Design the wheel hub for a small two-wheel robot. Datum: the tyre's middle plane, on the axle.

The gearmotor's face plate is 3.7 mm inboard of it, and its bush stands 0.6 mm proud. The steel shaft is 3 mm, 2.5 over its flat, and ends 5.6 mm outboard. The gearbox behind the face is 12 x 10 mm, and the motor's bracket begins 9.8 mm inboard.

The rubber tyre is hollow. It grips with two beads of 27.8 mm bore, each lying 4.2 to 5.6 mm from the middle plane, with free room between them up to 36 mm diameter. It must not walk off sideways.

The motor stalls at 41 mN·m, and a pupil's hand can put 50 N on one wheel. We may count turns with a light barrier later, so give its inner rim twelve interruptions a turn. 6,000 a year.

With 6,000 a year and a D bore, ribs and teeth to form, the hub is an ABS injection moulding.

It is a cup, open inboard, so the rim reaches back over the gearbox and the tyre's load stays near the motor's face. The rim is 28.4 mm across, which stretches the beads by 2%. A 30 mm ridge, 8.4 wide, sits between the beads and stops them walking. The mould parts on its crest.

Twelve ribs inside the rim run on as teeth 2.8 mm past its edge. They end 8.4 mm inboard, 1.4 short of the bracket.

The boss is 8.2 mm long and stops 1.1 mm from the face plate. Its bore is 0.03 mm under the shaft, and two small crush ribs press the shaft against the flat. A 1 mm slit opposite the flat lets the boss open instead of cracking, and a cone at the inner end guides the shaft in.

The part in CadQuery (millimetres):

```python
"""Hub."""

from math import cos, radians, sin, tan
import cadquery as cq

DRAFT, ROOT_R = 1, 0.5  # mouldings
HUB_R, HUB_W, HUB_WALL, HUB_FACE = 14.2, 11.2, 1.6, 1.8
RIDGE_R, RIDGE_W = 15, 8.4
DISH_R, DISH_DEPTH, BOSS_FACE_R, HUB_EDGE_R = 12, 0.3, 4, 0.6
BOSS_D, BOSS_L = 5.4, 8.2
TEETH, TOOTH_W, TOOTH_IN_R, TOOTH_OUT_R, TOOTH_H = 12, 3.4, 11, 13.5, 2.8
SLIT_L = 7.2
SLIT_W = 1
SHAFT_GRIP = 0.03
RIB_D, RIB_CRUSH, RIB_ANGLES = 0.6, 0.1, (210, 330)  # crush ribs in the bore hold the shaft against the flat
SHAFT_D = 3
SHAFT_FLAT = 2.5


def polar(r, angle):
    return r * cos(radians(angle)), r * sin(radians(angle))


def d_section(grip=0):
    """The gearmotor's 3 mm D shaft, flat toward +y."""
    return (
        cq.Sketch()
        .circle((SHAFT_D - grip) / 2)
        .push([(0, SHAFT_FLAT - grip / 2)])
        .rect(SHAFT_D, SHAFT_D, mode="s")
        .reset()
    )


face, floor, lean = HUB_W / 2, HUB_W / 2 - HUB_FACE, tan(radians(DRAFT))
boss_end = face - BOSS_L
ridge_edge = RIDGE_R - lean * RIDGE_W / 2

hub = (
    cq.Workplane("XZ")
    .polyline([
        (0, face), (0, boss_end), (BOSS_D / 2, boss_end), (BOSS_D / 2 + lean * (floor - boss_end), floor),
        (HUB_R - HUB_WALL - lean * (floor + face), floor), (HUB_R - HUB_WALL, -face), (HUB_R, -face), (HUB_R, -RIDGE_W / 2),
        (ridge_edge, -RIDGE_W / 2), (RIDGE_R, 0), (ridge_edge, RIDGE_W / 2), (HUB_R, RIDGE_W / 2), (HUB_R, face),
        (DISH_R + DISH_DEPTH, face), (DISH_R, face - DISH_DEPTH), (BOSS_FACE_R + DISH_DEPTH, face - DISH_DEPTH), (BOSS_FACE_R, face),
    ])
    .close()
    .revolve(360, (0, 0, 0), (0, 1, 0))
)
hub = hub.edges("%CIRCLE").filter(lambda e: abs(e.Center().z - floor) < 0.01).fillet(ROOT_R)
hub = hub.faces(">Z").edges(cq.selectors.RadiusNthSelector(-1)).fillet(HUB_EDGE_R)

# ribs that end as the teeth of the inner rim
teeth = (
    cq.Workplane("XY", origin=(0, 0, floor))
    .polarArray((TOOTH_IN_R + TOOTH_OUT_R) / 2, 0, 360, TEETH)
    .rect(TOOTH_OUT_R - TOOTH_IN_R + 0.4, TOOTH_W + 0.4)
    .extrude(-(floor + face + TOOTH_H), taper=DRAFT)
)
hub = hub.union(teeth)

bore_section = (
    d_section(SHAFT_GRIP)
    .push([polar((SHAFT_D + RIB_D) / 2 - RIB_CRUSH, angle) for angle in RIB_ANGLES])
    .circle(RIB_D / 2, mode="s")
    .reset()
)
bore = cq.Workplane("XY", origin=(0, 0, boss_end)).placeSketch(bore_section).extrude(BOSS_L)
hub = hub.cut(bore)

# relief slit
slit = (
    cq.Workplane("XY", origin=(0, -SLIT_L / 2, face))
    .slot2D(SLIT_L, SLIT_W, 90)
    .extrude(-BOSS_L, taper=-DRAFT / 2)
)
hub = hub.cut(slit)

# lead-in
lead_in = cq.Solid.makeCone(SHAFT_D / 2 + 0.4, SHAFT_D / 2 - 0.6, 1, pnt=cq.Vector(0, 0, boss_end))
hub = hub.cut(cq.Workplane(obj=lead_in))

result = hub
```
